This rail crosses the front wall of a two-storey cat house between the storeys. It holds wall boards above and below, and carries the front edge of the upper floor. Heights are from the ground, lengths from the wall's middle.

- Posts 20 mm thick and 30 mm wide stand 480 mm apart. Each has a centred groove, 8.6 mm wide and 7 mm deep, and a clearance hole for a 3.5 x 50 mm screw at 488 mm. The rail is glued and screwed to both.
- The lower boards' opening ends at 468 mm and the upper boards' begins at 508 mm. The boards are 8 mm thick, swell with moisture, and need about 6 mm of cover.
- A floor cleat 30 mm deep lies against the inner face, with its top at 488 mm. Its 3.5 x 45 mm screws sit at 481 mm, at the middle and 180 mm to each side.
- Worst bending load: 150 N on the cleat at mid-length.
- Outdoors; 10,000 a year.

The two openings leave 40 mm of height, and the posts set 20 mm of thickness. In spruce that is ample: 150 N in the middle gives 18 Nm, and with both grooves cut the section modulus is about 3,670 mm³, so the stress is 5 MPa.

Both edges have a groove 8.6 mm wide and 7 mm deep, moulded along the full length, so that the boards float. The same grooves trim the end tenons to 26 mm high. The tenons are 8.4 mm thick and 6.5 mm long, which leaves 0.2 mm of play for glue in the posts' grooves. Paint is kept off these joints.

A 2.5 mm pilot, 27 mm deep, enters each tenon at mid-height for the screw through the post. Three more pilots in the inner face take the cleat's screws. They are 15.5 mm deep, so 4.5 mm of wood remains in front of them, and at 13 mm above the underside they lie in the solid web between the grooves.

The part in CadQuery (millimetres):

```python
"""Middle rail. z = 0 is its underside, 468 mm above the ground; +Y points into the house."""

import cadquery as cq

WIDTH = 540
THICK, FACE, WIDE, EASE = 20, 30, 40, 1            # frame sections and their eased edges
SPAN = WIDTH - 2 * FACE                            # between the posts of one wall
MIDDLE_Z = 468
BOARD_T = 8
GROOVE = 7
TENON = 6.5
TENON_FIT = 0.2
BOARD_SLOT = BOARD_T + 0.6
FLOOR_Z = (106, 488)                               # undersides
CLEAT_X, CLEAT_DROP = (-180, 0, 180), 7            # screws of the floor cleats
RAIL_SCREW = (3.5, 50)
CLEAT_SCREW = (3.5, 45)
DRILLS = {4: (3, 4.5), 3.5: (2.5, 4), 3: (2, 3.5), 2.9: (2, 3.5)}
LENGTH = SPAN + 2 * TENON                          # over the tenons


def pilots(plane, origin, places, screw, through):
    """Pilot holes for a screw that first passes through so much of another piece."""
    return (
        cq.Workplane(plane, origin=origin)
        .pushPoints(places)
        .circle(DRILLS[screw[0]][0] / 2)
        .extrude(screw[1] - through + 0.5)
    )


# Moulded frame section, with a groove in either edge
rail = (
    cq.Workplane("XY")
    .box(LENGTH, THICK, WIDE, centered=(True, True, False))
    .edges("|X")
    .chamfer(EASE)
)
grooves = (
    cq.Workplane("YZ")
    .pushPoints([(0, 0), (0, WIDE)])
    .rect(BOARD_SLOT, 2 * GROOVE)
    .extrude(LENGTH, both=True)
)

# Stub tenons beyond the shoulders
cheeks = (
    cq.Workplane("XY")
    .rarray(SPAN + THICK, BOARD_SLOT - TENON_FIT + THICK, 2, 2)
    .rect(THICK, THICK)
    .extrude(WIDE)
)
rail = rail.cut(grooves).cut(cheeks)

# Pilots along the rail, through both its tenons
end_pilot = pilots("YZ", (-LENGTH / 2, 0, WIDE / 2), [(0, 0)], RAIL_SCREW, FACE - TENON)
rail = rail.cut(end_pilot).cut(end_pilot.mirror("YZ"))

# Pilots for the floor cleats
cleat_z = FLOOR_Z[1] - MIDDLE_Z - CLEAT_DROP
rail = rail.cut(
    pilots("XZ", (0, THICK / 2, cleat_z), [(x, 0) for x in CLEAT_X], CLEAT_SCREW, FACE)
)

result = rail
```
